Each wheel of a skid-steered duct robot turns on a 12 mm shaft in two 12 x 24 x 6 bearings, 5 mm apart, behind a 15 x 24 x 5 lip seal; the part that holds them mounts on the chassis side and must shift 4 mm along it to tighten the chain. From the side's outer face, outward positive, the bearings lie from -6.1 to 10.9 mm, a 23.6 mm collar turns inboard of -7.8 mm and the wheel's screws turn beyond 20.5 mm; the side has an opening 29.1 mm wide and 33.1 mm long, with three M4 threads on a 44 mm circle about its centre, one of them square to the slide. The tyre's contact, 75 mm below the axis and 24 mm out, takes 50 N upward and 50 N sideways in fine dust, the chain pulls with up to 188 N, at the rear wheels 23.5 mm inboard of the side's outer face, and 240 parts are needed a year.

Skidding puts (50 x 75 + 50 x 27) / 11 = 464 N on the outer bearing. The rear chain pulls 20.4 mm inboard of the inner one and loads it more: 188 x (20.4 + 11) / 11 = 537 N. Even the two added, 1001 N, stay below the 1400 N or so that a bearing of this size carries at rest. Both seats must be in line, so the part is turned from aluminium 6061 with bearing bore, circlip groove and seal seat cut in one chucking.

The bore is 24 mm throughout. A 1 mm lip holds the inner bearing and ends 0.7 mm short of the turning collar. A circlip groove holds the outer bearing, and the seal sits in front of it. The 29 mm outside leaves 2.5 mm of wall, and 1.9 mm at the groove. The front ends at 18.3 mm, 2.2 mm short of the wheel's screws.

The 3.5 mm flange is 40 mm across, so it still overlaps the opening by about 1.4 mm at either end of the slide. Three ears reach out to the screws. Their slots all run along the slide, 4 mm longer than a clearance hole, so the chain is tightened from outside, with the wheel off. At either end of the slide the bare end of one slot comes within 0.3 mm of the opening, so the flange is set on a smear of grease that keeps the dust out.

The part in CadQuery (millimetres):

```python
"""Bearing housing. z runs outward from the side's inner face, so the outer face is at z = 20; the slide runs along x."""

import math
import cadquery as cq


def polar(radius, degrees):
    return radius * math.cos(math.radians(degrees)), radius * math.sin(math.radians(degrees))


CLEAR = {2: 2.4, 3: 3.4, 4: 4.5, 5: 5.5, 6: 6.6}
LEAD = 0.5
SIDE_T = 20
TOOTH_W = 2.8
ROWS = (7.5, -3.5)
BEARING_D = 24
BEARING_W = 6
LIP_D = 21
SEAL_W = 5
SPACER_W = 5
BORE_GROOVE = (25.2, 1.3)
SPROCKET_Z = (ROWS[1] - TOOTH_W / 2, ROWS[0] + TOOTH_W / 2)
AXLE_BEARINGS = [SPROCKET_Z[1] + SPACER_W + k * (BEARING_W + SPACER_W) for k in (0, 1)]
AXLE_SHOULDER = AXLE_BEARINGS[1] + BEARING_W
HOUSING_D, HOUSING_FLANGE, HOUSING_FLANGE_T, HOUSING_PCD = 29, 55, 3.5, 44
HOUSING_LIP = 1  # holds the inner bearing and stays clear of the spacer's collar
HOUSING_Z = (AXLE_BEARINGS[0] - HOUSING_LIP, AXLE_SHOULDER + 2.4 + SEAL_W)
HOUSING_ANGLES, HOUSING_COVER, HOUSING_EAR, HOUSING_BLEND = (90, 210, 330), 40, 14, 7  # the flange covers its slide and has an ear for each screw
HOUSING_SCREWS = [polar(HOUSING_PCD / 2, a) for a in HOUSING_ANGLES]
TENSION = (-1, 3)  # each housing slides away from the motor and tightens its own chain: 1.6 % of the front one, 2.1 % of the rear
TAKE_UP = TENSION[1] - TENSION[0]


def round_body(outside, inside):
    """The section between an outside and an inside outline, both running up z, turned about z."""
    return cq.Workplane("XZ").polyline(outside + inside[::-1]).close().revolve(360, (0, 0, 0), (0, 1, 0))


def bearing_bore(seat, shoulder, end):
    """A 6901 pair's bore from its lip to its mouth, with the DIN 472 groove behind the seal's seat."""
    r, groove = BEARING_D / 2, BORE_GROOVE[0] / 2
    return [(LIP_D / 2, seat), (r, seat), (r, shoulder), (groove, shoulder), (groove, shoulder + BORE_GROOVE[1]), (r, shoulder + BORE_GROOVE[1]), (r, end - LEAD), (r + 0.3, end)]


HOUSING = ([(HOUSING_D / 2 - LEAD, HOUSING_Z[0]), (HOUSING_D / 2 - 0.03, HOUSING_Z[0] + LEAD), (HOUSING_D / 2 - 0.03, SIDE_T), (HOUSING_FLANGE / 2, SIDE_T), (HOUSING_FLANGE / 2, SIDE_T + HOUSING_FLANGE_T),
            (HOUSING_D / 2, SIDE_T + HOUSING_FLANGE_T), (HOUSING_D / 2, HOUSING_Z[1] - LEAD), (HOUSING_D / 2 - LEAD, HOUSING_Z[1])],
           [(LIP_D / 2, HOUSING_Z[0]), *bearing_bore(AXLE_BEARINGS[0], AXLE_SHOULDER, HOUSING_Z[1])])

housing_slots = (
    cq.Workplane("XY", origin=(0, 0, SIDE_T))
    .pushPoints(HOUSING_SCREWS)
    .slot2D(TAKE_UP + CLEAR[4], CLEAR[4])
    .extrude(HOUSING_FLANGE_T)
)

# drawn with the first ear along x, then turned into place
housing_flange = (
    cq.Workplane("XY")
    .circle(HOUSING_COVER / 2)
    .extrude(HOUSING_Z[1])
    .polarArray(0, 0, 360, len(HOUSING_ANGLES))
    .box(HOUSING_FLANGE, HOUSING_EAR, HOUSING_Z[1], centered=(False, True, False))
    .edges("|Z")
    .filter(lambda e: math.hypot(e.Center().x, e.Center().y) < HOUSING_FLANGE / 2)
    .fillet(HOUSING_BLEND)
    .rotate((0, 0, 0), (0, 0, 1), HOUSING_ANGLES[0])
)

result = round_body(*HOUSING).intersect(housing_flange).cut(housing_slots)
```
